The neck of a robot's welding torch is a live copper tube in a thin PTFE sleeve, 17.7 mm outside. The sleeve would not last an hour next to the arc. Give it an outer skin against heat, spatter and knocks, which itself carries no voltage.

Datum is the rear end of the sleeve. The neck's centre line runs straight for 74 mm to a corner of 45°, rounded with an 80 mm radius, and ends 66 mm beyond the corner. The sleeve covers all of it.

At the rear a steel collar, 8 mm long with a 19.94 mm bore, is pressed onto your part. At the front an insulating nozzle seat of 20.3 mm bore slides over the last 7 mm of the neck. Leave at least 2.5 mm of bare sleeve at each end, so that no current creeps across. 1,500 a year, plus spares.

The collar and the nozzle seat both ask for 20 mm outside, and the sleeve for a little over 17.7 mm inside. A 20 x 1 mm tube with an 18 mm bore fits between them.

Stainless steel 304 keeps its strength beside the arc, does not rust and bends well. The collar's press fit of 0.06 mm is more than the wall can spring: it would need about 480 MPa, and soft 304 yields at about 210 MPa. So the wall gives by about 0.05 mm under the collar, which the 0.3 mm of play round the sleeve allows, and still grips it with about 20 MPa.

Tube from stock may be 0.1 mm over or under its 20 mm, and one of 19.9 mm would leave the collar 0.04 mm loose. The tube is therefore ordered with its outside ground to 20 mm, give or take 0.02 mm, from tube drawn a little thicker. The press fit then lies between 0.04 and 0.08 mm. Even the least is more than the 0.026 mm at which the wall starts to yield, so the collar always grips with about 20 MPa.

A finished bend could not be pushed over a bent neck. So the tube goes on while everything is straight, and jacket, sleeve and copper are bent together. The inner tubes support the 1 mm wall, and the 80 mm radius is four diameters, which is gentle.

The jacket stops 3 mm short of the sleeve at both ends. That leaves about 38 mm of straight tube, 63 mm of arc and 30 mm of straight tube.

CAD program (FreeCAD, mm):

```python
"""Neck jacket.

The sleeve's rear end, the datum, lies at x = 226; the neck runs along +X from there and bends toward -Z.
"""

import math
import FreeCAD as App
import Part
from FreeCAD import Vector

NUT_END = 226
NECK_D, NECK_CORNER, NECK_BEND, NECK_R, NECK_END = 20, 300, 45, 80, 66  # the jacket's outside is ground to NECK_D +/- 0.02, for its collar's press fit
SLEEVE_D, CREEPAGE = 18, 3  # insulation inside the neck's dead jacket


def ring(x, d, bore):
    """A ring-shaped face across the neck's straight rear part."""
    circles = [Part.Wire(Part.makeCircle(size / 2, Vector(x, 0, 0), Vector(1, 0, 0))) for size in (d, bore)]
    return Part.makeFace(circles, "Part::FaceMakerBullseye")


def sweep_neck(start, end, d, bore):
    """A tube along the neck's centre line, from x = start to end past the corner."""
    tangent = NECK_R * math.tan(math.radians(NECK_BEND) / 2)
    bend_start = NECK_CORNER - tangent
    centre, axis = Vector(bend_start, 0, -NECK_R), Vector(0, 1, 0)
    way = App.Rotation(axis, NECK_BEND).multVec(Vector(1, 0, 0))

    rear = ring(start, d, bore).extrude(Vector(bend_start - start, 0, 0))
    section = ring(bend_start, d, bore)
    bend = section.revolve(centre, axis, NECK_BEND)
    front = section.rotated(centre, axis, NECK_BEND).extrude(way * (end - tangent))
    return rear.multiFuse([bend, front]).removeSplitter()


result = sweep_neck(NUT_END + CREEPAGE, NECK_END - CREEPAGE, NECK_D, SLEEVE_D)
Part.show(result)
```
